Where a drone's leg meets its skid, two carbon tubes must be joined at right angles. Datum: the middle of the skid, with the skid along y and the leg rising along z. The skid is 16 mm outside and has a 2.5 mm pin hole along x at the datum. The leg is 25 mm outside, with an M3 cross hole along x, 14 mm from its lower end.

Rubber feet on the skid's ends hold its axis 13 mm above the ground, and the joint must stay clear of the ground when the loaded aircraft stands. The leg leans 18° across the skid. In a hard landing 1.85 kN passes through the joint for an instant. The tubes must be replaceable after a crash. It lives in grass, dust and sun, at 240 pieces a year.

Two crossing bores with clamps on both would be slow to mill, and 240 a year don't pay for a mould. Printed PA12 takes the shape directly and gives a little in a knock.

One slit, 1.5 mm wide, runs through both sockets in the plane of the tubes. Three M3 bolts across it close both grips at once. The middle bolt also passes through the leg, and the 2.5 mm pin stops the skid from sliding. With the bolts out, the pin driven out and one rubber foot pulled off the skid, both tubes come free.

The skid sleeve is 60 mm long and 21 across, which leaves 2.5 mm to the ground. The leg stands on a floor 9 mm above the skid's axis. Its end has 75 mm² of wall, so 1.85 kN presses with about 25 MPa, which nylon bears for an instant. A 9 mm thick web ties the leg's collar to the sleeve's ends.

The part in CadQuery (millimetres):

```python
"""Tee. The skid runs along y and the leg rises along z; three bolts close one slit on both, and a pin holds the skid endwise."""

import cadquery as cq

TUBE_D = 25
PIN_D = 2.5
CLEAR = {2.5: 2.9, 3: 3.4}
LEAD_IN = 0.5  # chamfer at the mouth of a bore
SLIT = 1.5
SKID_D = 16
TEE_H, TEE_D, TEE_L, TEE_SLEEVE_D, TEE_SEAT, TEE_WEB = 32, 31, 60, 21, 9, 4.5
TEE_BOLT_Z, TEE_WEB_BOLT, TEE_FACE_D, TEE_FACE_X = 23, (21, 15), 9, 15


def turned(plane, profile):
    """A round piece from its half section (radius, height), turned about the plane's y axis."""
    return cq.Workplane(plane).polyline(profile).close().revolve(360, (0, 0, 0), (0, 1, 0))


(y, z), end = TEE_WEB_BOLT, TEE_L / 2 - 1

leg = turned("XZ", [(0, -4), (TEE_SLEEVE_D / 2 - 2, -4), (TEE_D / 2, TEE_SEAT), (TEE_D / 2, TEE_H - 1), (TEE_D / 2 - 1, TEE_H), (0, TEE_H)])
sleeve = cq.Workplane("XZ").circle(TEE_SLEEVE_D / 2).extrude(TEE_L / 2, both=True)
web = (
    cq.Workplane("YZ")
    .polyline([(end, 0), (end, z), (TEE_D / 2 - 2, TEE_H - 2), (2 - TEE_D / 2, TEE_H - 2), (-end, z), (-end, 0)])
    .close()
    .extrude(TEE_WEB, both=True)
)
boss = cq.Workplane("YZ", origin=(0, 0, TEE_BOLT_Z)).circle(TEE_FACE_D / 2).extrude(TEE_FACE_X, both=True)
tee = leg.union(sleeve).union(web).union(boss)

for s in (1, -1):
    tee = tee.cut(cq.Workplane("YZ", origin=(s * TEE_FACE_X, 0, TEE_BOLT_Z)).circle(TEE_FACE_D / 2).extrude(s * TEE_D))

slit = cq.Workplane("XY").box(SLIT, TEE_L, TEE_H, centered=(True, True, False))
skid_bore = turned("XY", [
    (0, -TEE_L / 2),
    (SKID_D / 2 + LEAD_IN, -TEE_L / 2),
    (SKID_D / 2, LEAD_IN - TEE_L / 2),
    (SKID_D / 2, TEE_L / 2 - LEAD_IN),
    (SKID_D / 2 + LEAD_IN, TEE_L / 2),
    (0, TEE_L / 2),
])
tube_bore = turned("XZ", [
    (0, TEE_SEAT),
    (TUBE_D / 2, TEE_SEAT),
    (TUBE_D / 2, TEE_H - LEAD_IN),
    (TUBE_D / 2 + LEAD_IN, TEE_H),
    (0, TEE_H),
])
pin_hole = cq.Workplane("YZ").circle(PIN_D / 2).extrude(TEE_D, both=True)
bolt_holes = (
    cq.Workplane("YZ")
    .pushPoints([(y, z), (-y, z), (0, TEE_BOLT_Z)])
    .circle(CLEAR[3] / 2)
    .extrude(TEE_D, both=True)
)

result = tee.cut(slit).cut(skid_bore).cut(tube_bore).cut(pin_hole).cut(bolt_holes)
```
